Design the shaft that joins a gearbox to a drive wheel of the robot; two per robot, 600 a year. Datum: the outer face of the arm between them, z outwards.
- Gearbox: hollow output, 14 mm bore with a 5 mm keyway, from z = −9.4 to −61.8.
- Two 6004 bearings (20 mm bore), z = 0 to 12 and 19 to 31, with a spacer between. They are pressed on from the gearbox side.
- Seal for a 25 mm shaft, z = 34 to 41.
- Aluminium wheel hub: 17 mm bore with a 5 mm keyway, z = 50 to 67.5, held by an M6 screw and washer in the shaft's end.

The tyre's middle is at z = 51.5. It carries 420 N, and 1,400 N for a moment. Peak torque is 25 N m, in both directions. The floor is wet at times.

Keys that reverse under 25 N m need a firm steel, so the shaft is C45, turned from both ends and blackened. It is 109 mm long and steps up from the gearbox side, 14, 20, 25 mm, so the bearings slide over the stub. They seat against the 25 mm shoulder at z = 31; a circlip groove at z = 0 holds them.

- Bending: 1,400 N at 26.5 mm from the outer bearing's middle gives 47 N/mm² in the 20 mm journal.
- Keys: at the hub, 25 N m is 2,940 N on 9 × 3 mm of keyseat, 109 N/mm².

The journal is ground to 20.01 mm for a press fit, and the seal's 25 mm track is ground so that it does not wear the lip. A taper beyond the track leads the seal on.

The shaft ends at z = 67, 0.5 mm inside the hub, so the washer clamps the hub against its shoulder. The M6 thread is 16 mm deep.

The model, in FreeCAD:

```python
"""Wheel shaft."""

import FreeCAD as App
import Part
from FreeCAD import Vector

WHEEL_W = 32
TRACK = 445
ARM_FACE_Y = 171
BEARING = (20, 42, 12)  # 6004
SPACER_L = 7
BEARING_END = 2 * BEARING[2] + SPACER_L
SEAL, SEAL_LEAD_IN = (25, 42, 7), (22.5, 3.5)  # DIN 3760
STUB_D, STUB_END, HUB_SEAT_D, HUB_SEAT_Z = 14, -42, 17, 50
HUB_END = TRACK / 2 - ARM_FACE_Y + WHEEL_W / 2
KEY_W = 5
KEY_SINK = 3
KEYS = [(STUB_D, -27, 20), (HUB_SEAT_D, 58.5, 14)]  # shaft diameter, middle, length
UP = Vector(0, 0, 1)


def spin(profile):
    """Revolves a profile of (diameter, z) about z."""
    points = [Vector(d / 2, 0, z) for d, z in profile]
    face = Part.Face(Part.makePolygon(points + points[:1]))
    return face.revolve(Vector(0, 0, 0), UP, 360)


def blind_tap(d, pitch, depth, z):
    """Tapped hole down from z, drilled three pitches deeper and ending in the drill's point."""
    core = round(d - pitch + 0.01, 1)
    drilled = depth + 3 * pitch
    point = 0.3 * core
    thread = Part.makeCylinder(d / 2, depth, Vector(0, 0, z - depth))
    drill = Part.makeCylinder(core / 2, drilled, Vector(0, 0, z - drilled))
    tip = Part.makeCone(0, core / 2, point, Vector(0, 0, z - drilled - point))
    return thread.multiFuse([drill, tip]).removeSplitter()


def groove(d, outside, z, width):
    return spin([(d, z), (outside, z), (outside, z + width), (d, z + width)])


SHAFT_END, SHAFT_TAP, SHAFT_GROOVE = HUB_END - 0.5, 16, (19, 1.3)
JOURNAL_D = BEARING[0] + 0.01  # k5
SHAFT_INNER = [(STUB_D - 2, STUB_END), (STUB_D - 0.02, STUB_END + 1), (STUB_D - 0.02, -8), (JOURNAL_D - 1, -8), (JOURNAL_D, -7), (JOURNAL_D, BEARING_END), (SEAL[0], BEARING_END)]
SHAFT_OUTER = [(HUB_SEAT_D - 1, SHAFT_END), (HUB_SEAT_D - 0.02, SHAFT_END - 0.5), (HUB_SEAT_D - 0.02, HUB_SEAT_Z), (SEAL_LEAD_IN[0], HUB_SEAT_Z), (SEAL[0], HUB_SEAT_Z - SEAL_LEAD_IN[1])]


def key_seat(d, middle, length):
    x, r = d / 2 - KEY_SINK, KEY_W / 2
    low, high = middle - length / 2, middle + length / 2
    a, b = Vector(x, -r, low + r), Vector(x, r, low + r)
    c, e = Vector(x, r, high - r), Vector(x, -r, high - r)
    slot = Part.Wire([
        Part.Arc(a, Vector(x, 0, low), b).toShape(),
        Part.LineSegment(b, c).toShape(),
        Part.Arc(c, Vector(x, 0, high), e).toShape(),
        Part.LineSegment(e, a).toShape(),
    ])
    return Part.Face(slot).extrude(Vector(KEY_W, 0, 0))


shaft = spin([(0, STUB_END), *SHAFT_INNER, *SHAFT_OUTER[::-1], (0, SHAFT_END)])
shaft = shaft.cut(groove(SHAFT_GROOVE[0], SEAL[0], -SHAFT_GROOVE[1], SHAFT_GROOVE[1]))
for d, middle, length in KEYS:
    shaft = shaft.cut(key_seat(d, middle, length))
shaft = shaft.cut(blind_tap(6, 1, SHAFT_TAP, SHAFT_END))

result = shaft
Part.show(result)
```
